Small gearmotors drive the leg joints of a climbing robot. A coupling is needed between each motor's shaft and the printed link that it turns.

- Shaft: 3 mm diameter with a flat 1 mm from its axis. A length of 7.25 mm is available inside the link.
- Link: a boss 9 mm in diameter. It leaves a depth of 7.5 mm for the coupling, and needs at least 1.2 mm of wall round it.
- Torque: 60 N·mm continuous and 180 N·mm stalled, in both directions.
- No lost motion between shaft and link, since the joint's angle is measured on the link's far side.
- The shaft is put in last, from outside, and must find its way in.
- A worn motor must come off again without harm to the link.
- Quantity: 36 a year, from a workshop with ordinary stock cutters.

Play is the main enemy here, and adhesive removes it. The coupling is a nylon sleeve, bonded to the shaft with cyanoacrylate and epoxied into the link. Debonder can free the shaft later.

The sleeve is 6 mm across and 7 mm long, so it uses nearly all of the available shaft and leaves the boss about 1.4 mm of wall. The D bore leaves 0.02 mm for glue, except where its corners are relieved. That close fit covers 44 % of the circle, so at 60 N·mm the bond sees 60 / (0.44 × 2π × 1.5² × 6.7) = 1.4 MPa, and three times that when stalled. A flat on the outside, 2.5 mm from the axis, and the one in the bore back up both bonds.

It is milled from nylon plate, then turned over and faced to length. A round cutter can't leave the sharp corners of a D, so a 1.5 mm cutter runs past both ends of the bore's flat and clears the shaft's edges. That leaves at least 1.2 mm of nylon. A 0.3 mm lead-in guides the shaft.

The part in FreeCAD (millimetres):

```python
"""Hub. Nylon sleeve for a 3 mm D shaft, which enters at z = 0. It is bonded to the shaft with cyanoacrylate, and epoxied into its link"""

import math

import FreeCAD as App
import Part
from FreeCAD import Vector

SHAFT_D = 3
SHAFT_FLAT = 1
BOND_LINE = 0.02  # of cyanoacrylate, all round between a motor's shaft and its hub's D bore
LEAD_IN = 0.3
HUB_D, HUB_FLAT, HUB_L = 6, 2.5, 7  # a hub takes nearly all of the shaft that is available inside the link, and its own flat drives the link
BORE_MILL_D = 1.5  # the cutter runs on to both ends of the bore's flat, which clears the shaft's corners


def bore_profile():
    """A circle with a flat toward +x, and the cutter's round at both ends of the flat."""
    r = SHAFT_D / 2 + BOND_LINE
    flat = SHAFT_FLAT + BOND_LINE
    mill_r = BORE_MILL_D / 2
    mill_x, mill_y = flat - mill_r, SHAFT_FLAT
    d = math.hypot(mill_x, mill_y)
    mill_angle = math.atan2(mill_y, mill_x)
    # the cutter's round crosses the bore's circle at this angle to either side of its centre
    half_angle = math.acos((r**2 + d**2 - mill_r**2) / (2 * r * d))
    corner_angle = math.acos(flat / r)
    near_angle = mill_angle - half_angle

    def polar(radius, angle):
        return Vector(radius * math.cos(angle), radius * math.sin(angle), 0)

    def mirrored(p):
        return Vector(p.x, -p.y, 0)

    corner = polar(r, corner_angle)
    middle = polar(r, (corner_angle + near_angle) / 2)
    near = polar(r, near_angle)
    tip = polar(d + mill_r, mill_angle)
    far = polar(r, mill_angle + half_angle)
    curves = [
        Part.LineSegment(mirrored(corner), corner),
        Part.Arc(corner, middle, near),
        Part.Arc(near, tip, far),
        Part.Arc(far, Vector(-r, 0, 0), mirrored(far)),
        Part.Arc(mirrored(far), mirrored(tip), mirrored(near)),
        Part.Arc(mirrored(near), mirrored(middle), mirrored(corner)),
    ]
    return Part.Face(Part.Wire([c.toShape() for c in curves]))


hub = Part.makeCylinder(HUB_D / 2, HUB_L, Vector(0, 0, -HUB_L))
hub = hub.cut(Part.makeBox(HUB_D, HUB_D, HUB_L, Vector(HUB_FLAT, -HUB_D / 2, -HUB_L)))
hub = hub.cut(bore_profile().extrude(Vector(0, 0, -HUB_L)))
lead_in_r = SHAFT_D / 2 + LEAD_IN
hub = hub.cut(Part.makeCone(0, lead_in_r, lead_in_r, Vector(0, 0, -lead_in_r)))

result = hub
Part.show(result)
```
